- The floor of a 10-inch quadcopter frame and the lower jaw of its arm clamp. Datum: frame centre, x forward, y left, in mm.
- Four 7 mm thick arms lie on it. M3 screws pass up through them at (±38.5, ±43) and (±15.25, ±15.25) into a 2.5 mm upper jaw.
- Posts, 5 mm across with M3 threads, stand at (-126, ±16) and (±48.5, ±21.5).
- A video transmitter sits centred at x = -85, on 30.5 mm (M3), 25.5 or 20 mm (M2) square centres.
- Two upright camera plates, 2 mm thick and 19.2 apart, locate here by tabs 5 long at x = 87 and 95.5. They must lift out by hand.
- Cable ties pass through the floor at (72.5, ±15.5).
- Propeller discs of radius 127 are centred at (±136, ±160); stay outside them.
- Load: 35 N upward at each motor axis.
- Outdoor use. Keep it light. The shop has no carbon-fibre sheet.
- 500 a year.

One plate from tail to nose ties the deck, clamp and camera together without joints. It is routed from 3 mm phenolic laminate, 244 mm long.

The clamp carries the arms' bending, and 3 mm is ample there. The front motors give 2 x 35 x 136 = 9,520 N mm. Over the 9.75 mm between the mid-planes of the two jaws, that is 976 N of pull. Windows take out weight but leave 22 mm of width at the centre, or 66 mm², so the stress is 15 MPa. Four more windows lie under the arms, between each arm's two screws.

Lobes carry the outer arm screws. The rear deck narrows to 40 mm at the transmitter, and its widest corner stays about 9 mm outside the propeller disc.

The tab openings are 5.15 x 2.15 mm for a slip fit, with the play outboard. The cutter runs out past their long sides, because it can't leave a square corner and the tab's ends must bear in full.

The part in CadQuery (millimetres):

```python
"""Bottom plate. Rear deck, lower jaw of the arm clamp and camera floor in one."""

import math
import cadquery as cq

MOTOR_DIAGONAL = 420
MOTOR_SPAN = 320  # from side to side
ARM_ANGLE = math.degrees(math.asin(MOTOR_SPAN / MOTOR_DIAGONAL))  # from the centre line
BOTTOM_T = 3
CAMERA_T = 2
CORNER_R = 1.5
REAR_POST = (-126, 16)
MAIN_POST = (48.5, 21.5)  # mirrored fore and aft
M3_CLEAR, M2_CLEAR = 3.2, 2.2
ARM_SCREW = (38.5, 43)
STACK = 30.5
WAIST = (15, 31)  # corner between the clamp's side and an arm
ROOT_WINDOW = [(27.5, 3), (27.5, -8.5), (51, -5), (51, -0.8)]  # along the arm, between its two screws
ROOT_WINDOW_R = 1.8
NOSE_X = 108.5
NOSE_HALF_W = 21.5
NOSE = [(NOSE_X, NOSE_HALF_W), (NOSE_X, 13), (100.5, 8.5)]
DECK_HALF_W = 26.5
DECK_WAIST = 20
DECK = [(-135.5, 17.5), (-131, 22.5), (-115, 24), (-111.5, DECK_HALF_W), (-104, DECK_HALF_W), (-98, DECK_WAIST),
        (-75, DECK_WAIST), (-67.5, DECK_HALF_W), (-47.5, DECK_HALF_W, 4)]
BOTTOM_LOBE = [(*WAIST, 2), (31.5, 51.5, 3), (41, 52.5, 3), (47.5, 46, 3)]
CAMERA_FLOOR = [(47.5, 37, 3), (39, DECK_HALF_W, 4), (58.5, DECK_HALF_W), (64.5, NOSE_HALF_W)]
DECK_HOLES_X = -85
DECK_HOLES = [(STACK, M3_CLEAR), (25.5, M2_CLEAR), (20, M2_CLEAR)]
TIE_SLOT = (72.5, 15.5)
TIE_SLOT_SIZE = (6, 3)
WINDOW_R = 2.5
BOTTOM_WINDOWS = [(-131, -116, -10, 10), (-9.5, 9.5, -25.5, -15), (-9.5, 9.5, -9.5, 9.5), (-9.5, 9.5, 15, 25.5), (23, 37, -9.5, 9.5)]
CAMERA_W = 19  # standard 19 mm micro camera with M2 side screws
CAGE_W = CAMERA_W + 0.2
TAB_X = (87, 95.5)  # set back, clear of the nose's notch
TAB_W = 5
TAB_PLAY = 0.15  # a slip fit both ways, so that the camera plates lift out by hand
RELIEF_D = 1.6  # at the inside corners of tabs and their openings


def both_sides(x, y):
    return [(x, y), (x, -y)]


def four_corners(x, y):
    return both_sides(x, y) + both_sides(-x, y)


def with_right_half(corners):
    """A whole outline from its left half."""
    return corners + [(x, -y, *r) for x, y, *r in reversed(corners) if y]


def aft(corners):
    """The same corners, mirrored to the rear."""
    return [(-x, y, *r) for x, y, *r in reversed(corners)]


def turned(corners, angle, to=(0, 0)):
    """Corners turned about their origin, which then goes to the given point."""
    c, s = math.cos(math.radians(angle)), math.sin(math.radians(angle))
    return [(to[0] + x * c - y * s, to[1] + x * s + y * c, *r) for x, y, *r in corners]


def rounded(corners, radius=CORNER_R):
    """A sketch through the corners, each rounded by its own radius or else by the given one."""
    points = [cq.Vector(x, y, 0) for x, y, *_ in corners]
    sketch = cq.Sketch().face(cq.Wire.makePolygon(points, close=True))
    for x, y, *own in corners:
        r = own[0] if own else radius
        if r:
            sketch = sketch.reset().vertices(cq.selectors.NearestToPointSelector((x, y, 0))).fillet(r)
    return sketch.reset()


POSTS = both_sides(*REAR_POST) + four_corners(*MAIN_POST)
ARM_SCREWS = four_corners(*ARM_SCREW)
STACK_SCREWS = four_corners(STACK / 2, STACK / 2)
TAB_OPENING = (TAB_W + TAB_PLAY, CAMERA_T + TAB_PLAY)
TABS = [spot for x in TAB_X for spot in both_sides(x, (CAGE_W + TAB_OPENING[1]) / 2)]  # the play lies outboard


def tab_openings(spots):
    """Openings for the camera plates' tabs. The cutter runs out past the long sides, so that both ends bear in full."""
    length, width = TAB_OPENING
    dx = (length - RELIEF_D) / 2
    ends = [(x + side * dx, y) for x, y in spots for side in (-1, 1)]
    reliefs = cq.Workplane("XY").pushPoints(ends).slot2D(width + RELIEF_D, RELIEF_D, 90).extrude(BOTTOM_T)
    return cq.Workplane("XY").pushPoints(spots).rect(length, width).extrude(BOTTOM_T).union(reliefs)


outline = with_right_half(DECK + aft(BOTTOM_LOBE) + BOTTOM_LOBE + CAMERA_FLOOR + NOSE)
plate = cq.Workplane("XY").placeSketch(rounded(outline)).extrude(BOTTOM_T)
plate = plate.cut(tab_openings(TABS))

root_windows = (
    cq.Workplane("XY")
    .placeSketch(rounded(turned(ROOT_WINDOW, ARM_ANGLE), ROOT_WINDOW_R))
    .extrude(BOTTOM_T)
    .mirror("XZ", union=True)
    .mirror("YZ", union=True)
)
plate = plate.cut(root_windows)

for x0, x1, y0, y1 in BOTTOM_WINDOWS:
    window = (
        cq.Workplane("XY")
        .box(x1 - x0, y1 - y0, BOTTOM_T, centered=False)
        .edges("|Z")
        .fillet(WINDOW_R)
        .translate((x0, y0, 0))
    )
    plate = plate.cut(window)

plate = plate.cut(cq.Workplane("XY").pushPoints(both_sides(*TIE_SLOT)).slot2D(*TIE_SLOT_SIZE).extrude(BOTTOM_T))

plate = (
    plate.faces(">Z")
    .workplane(origin=(0, 0, 0))
    .pushPoints(POSTS + ARM_SCREWS + STACK_SCREWS)
    .hole(M3_CLEAR)
)
for square, hole_d in DECK_HOLES:
    plate = (
        plate.faces(">Z")
        .workplane(origin=(DECK_HOLES_X, 0, 0))
        .rarray(square, square, 2, 2)
        .hole(hole_d)
    )

result = plate
```
